An electric actuator leans a carrier plate to one side or the other. It needs something on that plate to push and pull on: your part.

The datum is the axis of the actuator's 10 mm pin, which lies level and fore and aft. The carrier plate's flat top is 47 mm below it. The actuator's rod comes in from one side, about 23° above level, and ends in a fork with a slot 11 mm wide. The slot is closed 18 mm from the pin's axis, on the rod's side. The rod swings by a few degrees as the carrier leans.

The force is up to 3 kN along the rod, both ways. The machine works in damp, dusty barns. One is fitted to each of 1,500 machines a year.

The fork fixes the thickness: 10 mm plate leaves 1 mm of play in the 11 mm slot. S235 is laser-cut, drilled 10.2 mm for the pin and welded upright on the carrier plate.

Round the pin the lug ends in a 15 mm radius. That leaves 3 mm to the slot's closed end, so the rod can swing freely, and 9.9 mm of metal round the hole.

The rod pulls mostly sideways, so the lug bends at its foot. Taking the full 3 kN across, 47 mm up, gives 141 N m. The lug therefore widens from 30 mm at the pin to 44 mm at the foot, where the stress is 44 MPa. The last 6 mm have upright sides, which gives the weld a square start.

CAD program (OpenSCAD, mm):

```openscad
// Tilt lug, drawn lying flat: the pin's axis is z, and +y points up from the carrier plate.

$fn = 96;

PLATE = 10;
RING_Z = 640;
RING_SKIM = 1;
ROLLER_FLANGE = 11;
ROLLER_Z = RING_Z + RING_SKIM - ROLLER_FLANGE;
AXLE_FOOT_H = 6;
PIVOT_Z = 586;
CARRIER_TOP = ROLLER_Z - AXLE_FOOT_H;
TILT_EYE = [255, 85];
ACTUATOR_HOLE = 10.2;
LUG_R = 15;

height = PIVOT_Z + TILT_EYE[1] - CARRIER_TOP;
half = 22;
eps = 0.01;

module tab() {
    difference() {
        linear_extrude(PLATE)
            union() {
                polygon([
                    [half, -height], [half, 6 - height], [LUG_R, 0],
                    [-LUG_R, 0], [-half, 6 - height], [-half, -height]
                ]);
                circle(r = LUG_R);
            }
        translate([0, 0, -eps])
            cylinder(d = ACTUATOR_HOLE, h = PLATE + 2 * eps);
    }
}

tab();
```
